This piece holds the glass that turns two opposed views into one lens. Origin: where the viewing axis (y) meets the lens axis (x, away from the lens); z is up.

Seats lie at z −8.5, with M3 threads at (−12, ±12.8) and (12, 0). Dowels of 3 mm at (0, ±12.8) stand 3 mm above them. Two prisms, 7 × 7 × 10 mm, stand centred in height, 0.2 mm apart at y 0, their lens-side faces at x −3 and their mirrors at 45°. Two splitters, 17 × 13.5 × 0.5 mm, cross the viewing axis at y ±13.7, tilted 45° with the top edge inward; a 7 × 8.5 mm flock patch lies under each. A light hood rests at z 5.4 on M2.5 screws at (4.5, ±3.6).

Keep clear: a 19 mm lens barrel ending at x −5.7, and light within 4 mm of the axis in height, x −3 to 3 at the splitters, y ±6 at the lens side. The mount may turn by 1 mrad at most. It sees 5 g and 10 to 40 °C. We build 1,500 a year.

Both views depend on the angle between two mirrors, so one solid piece should set it. I mill it from 6061, with wedge, fences, splitter seats and dowel holes cut in one set-up. It is anodised black against stray light, the dowel holes masked.

A 90° wedge backs both prisms. Low fences stop their lens-side faces; they are only 1.5 mm high and start 6.2 mm from the centreline, outside the light. The 3.5 mm foot puts the 10 mm prisms at the right height. The wedge rises 0.4 mm above the glass, so it carries the hood and the prisms do not.

Each splitter lies on two 4 mm wide posts with 45° tops. The 9 mm between them leaves the light free and room for the flock, and a mill reaches every slope from above. A 20.2 mm notch clears the barrel.

The dowel holes are 3.02 mm, 25.6 mm apart: 0.02 / 25.6 = 0.8 mrad of turn.

CAD program (build123d, mm):

```python
"""Prism mount. z = 0 is the foot's underside, 8.5 mm below the brief's origin; AXIS_Z, SEAT_Z and HOOD_Z are heights in the housing."""

from build123d import *

AXIS_Z = 20
SEAT_Z = 11.5
DOWEL_D = 3
DOWEL_FIT = 0.02
PITCH = {2: 0.4, 2.5: 0.45, 3: 0.5}
CLEAR = {1.8: 2, 2: 2.2, 2.5: 2.7, 3: 3.2}
SPLITTER = (17, 13.5, 0.5)
SPLITTER_Y = 13.7
PRISM_H = 10
SEAM = 0.2
GLASS_GAP = 0.4
FOOT, FOOT_R, FOOT_T = [(-15.5, 17.1), (10, 17.1), (15.5, 8.1)], 2.3, AXIS_Z - PRISM_H / 2 - SEAT_Z  # one side
FENCE_X, FENCE_T, FENCE_Y, BARREL_ROOM = -3, 1.5, 6.2, 0.6
RAMP_W = 4
RAMP_Y = 11.4
RAMP_H = 6.2
MOUNT_HOLES = [(-12, -12.8), (-12, 12.8), (12, 0)]
MOUNT_PINS = [(0, -12.8), (0, 12.8)]
NOSE_TIP, NOSE_W, NOSE_END = 1, 13.6, 8.5
HOOD_HOLES = [(4.5, -3.6), (4.5, 3.6)]
HOOD_TAP = 5.8
HOOD_Z = AXIS_Z + PRISM_H / 2 + GLASS_GAP
RAMP_AXIS_Y = SPLITTER_Y - SPLITTER[2] * 2 ** 0.5  # where the splitter's back crosses the viewing axis
CELL_D = 19
DOWN = (Align.CENTER, Align.CENTER, Align.MAX)
CUT = Mode.SUBTRACT


def tapped(d, depth):
    """A blind thread and its tap drill, down from z = 0."""
    with BuildPart() as hole:
        Cylinder(d / 2, depth, align=DOWN)
        Cylinder((d - PITCH[d]) / 2, depth + 1.6 * PITCH[d], align=DOWN)
    return hole.part


def span(xs, width, r=0):
    """A rectangle from one x to the other, about y = 0."""
    with BuildSketch() as s, Locations((sum(xs) / 2, 0)):
        RectangleRounded(xs[1] - xs[0], width, r) if r else Rectangle(xs[1] - xs[0], width)
    return s.sketch


def nose():
    """The 90 degree wedge that both prisms' mirrors lie on, dry."""
    half = [*[(FENCE_X + (width - SEAM) / 2, width / 2) for width in (NOSE_TIP, NOSE_W)], (NOSE_END, NOSE_W / 2)]
    with BuildSketch() as s:
        Polygon(*[(x, -y) for x, y in half], *half[::-1], align=None)
    return s.sketch


def foot(notched=True):
    """The prism mount's outline, with a notch for the lens barrel."""
    with BuildSketch() as s:
        Polygon(*[(x, -y) for x, y in FOOT], *FOOT[::-1], align=None)
        if notched:
            add(span((FOOT[0][0], FENCE_X - FENCE_T), CELL_D + 2 * BARREL_ROOM), mode=CUT)
        fillet(s.vertices(), FOOT_R)
    return s.sketch


def fences():
    """The prisms' stops, on either side of the light's path."""
    with BuildSketch() as s:
        add(span((-SPLITTER[0] / 2, FENCE_X), 2 * FOOT[0][1]))
        Rectangle(SPLITTER[0], 2 * FENCE_Y, mode=CUT)
    return s.sketch


def ramps():
    """Two posts for each splitter, one on either side of the light's path."""
    with BuildSketch() as s, GridLocations(SPLITTER[0] - RAMP_W, RAMP_Y + FOOT[0][1], 2, 2):
        Rectangle(RAMP_W, FOOT[0][1] - RAMP_Y)
    return s.sketch


with BuildPart() as p:
    for outline, high in ((foot(), FOOT_T), (nose(), HOOD_Z - SEAT_Z), (fences() & foot(), FOOT_T + FENCE_T), (ramps(), FOOT_T + RAMP_H)):
        with BuildSketch():
            add(outline)
        extrude(amount=high)
    # The splitters' 45 degree seats
    for side in (-1, 1):
        split(bisect_by=Plane((0, side * RAMP_AXIS_Y, AXIS_Z - SEAT_Z), z_dir=(0, -side, -1)))
    for holes, d in ((MOUNT_HOLES, CLEAR[3]), (MOUNT_PINS, DOWEL_D + DOWEL_FIT)):
        with Locations(*holes):
            Hole(d / 2)
    with Locations(*[(x, y, HOOD_Z - SEAT_Z) for x, y in HOOD_HOLES]):
        add(tapped(2.5, HOOD_TAP), mode=CUT)

result = p.part
```
